In this bicycle oil lamp the tank hangs under the lantern and slides out forward for filling. You design the plate that carries it. Datum: x forward, y sideways from the burner's axis, z up from the tank's foot.

- Runners: one each side, from x = -19.4 to 19.4, with a lip whose top is at z = 27.5, from y = 22.5 outward. Above it a 30-degree roof slopes down to the groove's bottom, leaving room for a 0.8 mm edge out to about y = 25.7.
- Back wall, the stop: x = -20.5.
- Tank top: flat, z = 25. A filler neck with a 21 mm foot and a 24 mm shoulder stands on the burner's axis. A 28 mm nut comes down round it to z = 27.8.
- Catch: a spring vee 6.2 mm wide at y = 18.6. The back of its 45-degree flank crosses z = 28.3 at x = 5.3.
- Door tongue: 12 mm wide, x = 21 to 22, z = 26 to 29.2; it must block the plate.

Filled, the tank weighs 0.15 kg: 7 N at 5 g. Yearly: 30,000.

The runners are 2.5 mm above the tank, so the plate needs a foot to reach down to it. I press a round boss, 26 mm across its flat, into 0.8 mm DC01 steel. It rests on the tank top, and its hollow gives the 28 mm nut room to come down. A 21.1 mm hole takes the neck's foot. The plate is tinned, because tank and neck are soldered to it.

It is 50.4 mm wide, so each edge lies 2.7 mm over its lip, ample for 7 N.

The catch drops into a window of 9.7 x 7.2 mm. Its rear edge is at x = 5.76, about 0.4 mm ahead of where the free flank would lie, so the spring stays bent and keeps pushing the plate against the back wall.

The front edge is hemmed under, which gives fingers a smooth bead to pull. The hem is cut away over 14 mm for the tongue, which then stands 0.5 mm in front of the plate's edge.

CAD program (CadQuery, mm):

```python
"""Carrier. z = 0 is the plate's underside, 27.5 mm above the tank's foot."""

from math import sqrt
import cadquery as cq

SHEET = 0.5
PLATE = 0.8
PRELOAD = 0.3
SOLDER_GAP = 0.05
TANK_H = 25
CARRIER_Z, CARRIER_W, BOSS_D, LOCK_W = 27.5, 50.4, 26, 12
BODY_D = 42
FRONT = BODY_D / 2
CATCH_T = 0.8
CATCH_W = 6.2
TANK_CATCH_Y = 18.6
DETENT_X = 8.7
DETENT_Z = 25.5
DETENT_L = 9.7
NECK_D = 21


def emboss(top_d, rise, t):
    """A flat round top pressed down out of the sheet, with walls at 45 degrees: what to add, and the hollow behind it."""
    boss = cq.Workplane(
        obj=cq.Solid.makeCone(top_d / 2 + rise, top_d / 2, rise, cq.Vector(0, 0, 0), cq.Vector(0, 0, -1))
    )
    return boss, boss.translate((0, 0, t))


edge = FRONT - SHEET
part = (
    cq.Workplane("XZ")
    .moveTo(-edge, PLATE)
    .lineTo(edge, PLATE)
    .threePointArc((edge + 1.5 * PLATE, -PLATE / 2), (edge, -2 * PLATE))
    .lineTo(edge - PLATE, -2 * PLATE)
    .lineTo(edge - PLATE, -PLATE)
    .lineTo(edge, -PLATE)
    .threePointArc((edge + PLATE / 2, -PLATE / 2), (edge, 0))
    .lineTo(-edge, 0)
    .close()
    .extrude(CARRIER_W / 2, both=True)
)

# the hem gives way to the tongue of the door
part = part.cut(
    cq.Workplane("XY", origin=(edge, 0, 0)).box(BODY_D, LOCK_W + 2, BODY_D, centered=(False, True, True))
)
part = part.cut(
    cq.Workplane("XY", origin=(0, 0, -3 * PLATE)).box(2 * FRONT, LOCK_W + 2, 3 * PLATE, centered=(True, True, False))
)

# the boss that stands on the tank, and the window for the catch
boss, hollow = emboss(BOSS_D, CARRIER_Z - TANK_H, PLATE)
part = part.union(boss).cut(hollow)
part = part.cut(cq.Workplane("XY").circle(NECK_D / 2 + SOLDER_GAP).extrude(CARRIER_Z, both=True))

window_x = DETENT_X + DETENT_Z - CARRIER_Z - PLATE + (PRELOAD - CATCH_T / 2) * sqrt(2)
window = (
    cq.Workplane("XY", origin=(window_x, TANK_CATCH_Y, 0))
    .box(DETENT_L, CATCH_W + 1, PLATE, centered=(False, True, False))
    .edges("|Z")
    .fillet(PLATE / 2)
)
result = part.cut(window)
```
